A robot arm's cast shoulder has its outer corner cut off so that fitters can reach the drive inside. What closes it? The cut leaves a flat oval seat about 251 mm long and 225 wide, with a rim 20 mm wide and 14 mm thick round the opening. The casting's rounded skin, continued past the cut, would rise about 112 mm above the seat, and the closed corner should follow that shape.

Parts of the drive and its cables stand up to 60 mm out through the opening. The joint must keep out coolant splashes, with a soft seal that is 1.3 mm thick when squeezed. It carries no load beyond knocks from people working beside the arm, and comes off for repairs. We make 500 arms a year, with one of these on each.

This is a light, curved lid that only takes knocks, so I mould it in ABS with a 3 mm wall. At 500 a year a small mould pays, and it gives the double curve without machining. The outside continues the casting's skin, and the hollow inside leaves room for the drive's rear.

Six M4 button screws hold it, 10 mm inside the rim and over the metal of the seat. Each sits at the bottom of a well, so no head stands out of the skin. The wells and the bosses round them have 1° of draft, and each boss runs into the outer wall, which stiffens both.

Tightening by feel would crush a soft seal unevenly. Under each screw a 7 mm ring therefore stands 1.3 mm down onto the casting and stops the squeeze. A small flat on the rim, 5 × 2 mm, gives the gate a clean place to be cut.

The model, in build123d:

```python
"""Shoulder cover. z = 0 is the underside of its rim, 1.3 mm above the casting's seat, and z points out of the casting."""

import functools
import math
from bisect import bisect
from collections import namedtuple
from itertools import accumulate
from build123d import *

Thread = namedtuple("Thread", "pitch drill clear head key")
METRIC = {
    3: Thread(0.5, 2.5, 3.4, 5.5, 2.5),
    4: Thread(0.7, 3.3, 4.5, 7, 3),
    5: Thread(0.8, 4.2, 5.5, 8.5, 4),
    6: Thread(1, 5, 6.6, 10, 5),
    8: Thread(1.25, 6.8, 9, 13, 6),
    10: Thread(1.5, 8.5, 11, 16, 8),
    12: Thread(1.75, 10.2, 13.5, 18, 10),
    16: Thread(2, 14, 17.5, 24, 14),
}
BUTTON = {3: (5.7, 1.65, 2), 4: (7.6, 2.2, 2.5), 5: (9.5, 2.75, 3), 6: (10.5, 3.3, 4)}  # ISO 7380: head across, head high, key
SHOULDER_ROWS = (
    (114, 156, -114, 156, 114, 2), (114, 142, -114, 105, 114, 2), (114, 130, -117, 40, 114, 2), (115, 123, -125, -25, 115, 2.1),
    (116, 120, -127, -72, 115, 2.3), (118, 118, -112, -110, 115, 2.5), (120, 116, -74, -131, 115, 2.4), (123, 115, -20, -134, 115, 2.2),
    (127, 114, 40, -125, 114, 2.1), (131, 114, 92, -116, 114, 2), (136, 114, 136, -114, 114, 2))
Corner = namedtuple("Corner", "a b lip thick m inset screws")
SHOULDER_CORNER = Corner((-115, 70), (45, -124), 20, 14, 4, 10, (0.12, 0.42, 0.8))
COVER_WALL, COVER_DRAFT, BOSS_WALL = 3, 1, 2
GATE = (5, 2)  # wide and high: a flat on each moulding's rim, at which its gate is cut
GASKET_SET = 1.3
UP, DOWN = (Align.CENTER, Align.CENTER, Align.MIN), (Align.CENTER, Align.CENTER, Align.MAX)
CUT = Mode.SUBTRACT


def sunk(d, deep):
    """A flat-bottomed hole at the current places."""
    Cylinder(d / 2, deep, align=DOWN, mode=CUT)


def even(rows, step):
    """Rows at even steps, on curves that pass through the given ones and never overshoot them."""
    gaps = [math.dist(a[2:4], b[2:4]) for a, b in zip(rows, rows[1:])]
    rates = [[(v - u) / h for u, v in zip(a, b)] for a, b, h in zip(rows, rows[1:], gaps)]
    slopes = [rates[0], *([2 * p * q / (p + q) if p * q > 0 else 0 for p, q in zip(a, b)] for a, b in zip(rates, rates[1:])), rates[-1]]
    run, out = [0, *accumulate(gaps)], []
    count = round(run[-1] / step)
    for i in range(count + 1):
        k = min(bisect(run, s := i * run[-1] / count), len(gaps)) - 1
        t, h = (s - run[k]) / gaps[k], gaps[k]
        out.append([(1 + 2 * t) * (1 - t) ** 2 * a + t * (1 - t) ** 2 * h * p + t * t * (3 - 2 * t) * b + t * t * (t - 1) * h * q
                    for a, b, p, q in zip(rows[k], rows[k + 1], slopes[k], slopes[k + 1])])
    return out


def arch(inner, outer, half, full):
    """The upper half of one section."""
    middle, reach, points = (inner + outer) / 2, (outer - inner) / 2, []
    for k in range(13):
        c, s = -math.cos(k * math.pi / 12), math.sin(k * math.pi / 12)
        n = full if c > 0 else 2
        points.append(middle + (reach * c + Vector(0, 0, half * s)) / (abs(c) ** n + abs(s) ** n) ** (1 / n))
    return Edge.make_spline(points, [Vector(0, 0, way * half * math.pi / 12) for way in (1, -1)], parameters=list(range(13)), scale=False)


@functools.cache
def skin(rows, wall=0):
    """A link's outer body, lofted through its rows; with a wall, the room inside it."""
    rows, arches = even(rows, rows[0][4] / 4), []
    for k, row in enumerate(rows):
        before, after = rows[max(k - 1, 0)], rows[min(k + 1, len(rows) - 1)]
        inward = [Vector(after[i + 1] - before[i + 1], before[i] - after[i]).normalized() * wall for i in (0, 2)]
        arches.append(arch(Vector(row[:2]) + inward[0], Vector(row[2:4]) - inward[1], row[4] - wall, row[5]))
    top = Shell.make_loft([Wire([a]) for a in arches]).face()
    return Solid(Shell([top, top.mirror(Plane.XY), *(Face(Wire([a, a.mirror(Plane.XY)])) for a in (arches[0], arches[-1]))]))


def seat_of(corner):
    """The plane of a cover's seat: x along the cut, y along the link's Z, z out of the link."""
    a, b = Vector(corner.a), Vector(corner.b)
    along = (b - a).normalized()
    return Plane((a + b) / 2, x_dir=along, z_dir=along.cross(Vector(0, 0, 1)))


@functools.cache
def cap(rows, corner, wall=0, above=0):
    """What lies beyond a cover's seat, standing on its cut."""
    plane = seat_of(corner).offset(above)
    return plane.to_local_coords(skin(rows, wall).split(plane, Keep.TOP))


@functools.cache
def rim(rows, corner, inset):
    """The outline of a cover's seat, drawn in by inset."""
    half = cap(rows, corner).faces().filter_by(Plane.XY)[0].edges().sort_by(Axis.Y)[-1]
    points = []
    for k in range(17):
        here, along = half.position_at(k / 16), half.tangent_at(k / 16)
        across = Vector(along.Y, -along.X)
        points.append(here + across * math.copysign(inset, -across.dot(here)))
    points = sorted(points, key=lambda p: p.X)
    return Edge.make_spline([*((p.X, p.Y) for p in points), *((p.X, -p.Y) for p in points[-2:0:-1])], periodic=True)


def cover_screws(rows, corner):
    spots = [rim(rows, corner, corner.inset).position_at(share / 2) for share in corner.screws]
    return [(round(p.X), side * round(p.Y)) for side in (1, -1) for p in spots]


def well_d(m):
    return BUTTON[m][0] + 0.8


def screw_wells(m, spots, floor, high):
    """The drafted recesses of a moulding's screws, with the holes through their floors."""
    grow = high * math.tan(math.radians(COVER_DRAFT))
    with BuildPart() as wells:
        with Locations(*((p[0], p[1], floor) for p in spots)):
            Cone(well_d(m) / 2, well_d(m) / 2 + grow, high, align=UP)
            Cylinder(METRIC[m].clear / 2, COVER_WALL, align=DOWN)
    return wells.part


def cover_wells(rows, corner):
    return screw_wells(corner.m, cover_screws(rows, corner), COVER_WALL, 60)


def cover_room(rows, corner):
    """The inside of a cover, less a boss round each screw that runs into the wall."""
    wide = well_d(corner.m) + 2 * BOSS_WALL
    with BuildPart() as room:
        add(cap(rows, corner, COVER_WALL, GASKET_SET))
        with BuildSketch(Plane.XY.offset(-1)):
            for x, y in cover_screws(rows, corner):
                outward = rim(rows, corner, 0).closest_points(Vertex(x, y, 0))[0] - Vector(x, y)
                SlotCenterPoint(Vector(x, y) + outward, (x, y), wide)
        extrude(amount=70, taper=-COVER_DRAFT, mode=CUT)
    return room.part


def stop_ring_d(m):
    return METRIC[m].clear + 2.5


def stop_rings(rows, corner):
    """Under each screw a ring stands through the gasket on the casting."""
    with BuildPart() as rings:
        with Locations(*cover_screws(rows, corner)):
            Cylinder(stop_ring_d(corner.m) / 2, GASKET_SET, align=DOWN)
            sunk(METRIC[corner.m].clear, GASKET_SET)
    return rings.solids()


def gate_flat():
    """At the current places, on a rim that looks along y."""
    Box(GATE[0], 1.5, GATE[1], align=(Align.CENTER, Align.MAX, Align.MIN))


def cover_gate(rows, corner):
    half = cap(rows, corner, 0, GASKET_SET).faces().filter_by(Plane.XY)[0].edges().sort_by(Axis.Y)[-1]
    widest = max((half.position_at(k / 100) for k in range(101)), key=lambda p: p.Y)
    return round(widest.X), round(widest.Y + 0.2, 1), 0


rows = SHOULDER_ROWS
corner = SHOULDER_CORNER

room, wells, rings = cover_room(rows, corner), cover_wells(rows, corner), stop_rings(rows, corner)
with BuildPart() as shell:
    add(cap(rows, corner, 0, GASKET_SET))
    with Locations(cover_gate(rows, corner)):
        gate_flat()
    add(room, mode=CUT)
    add(wells, mode=CUT)
    add(rings)

result = shell.part
```
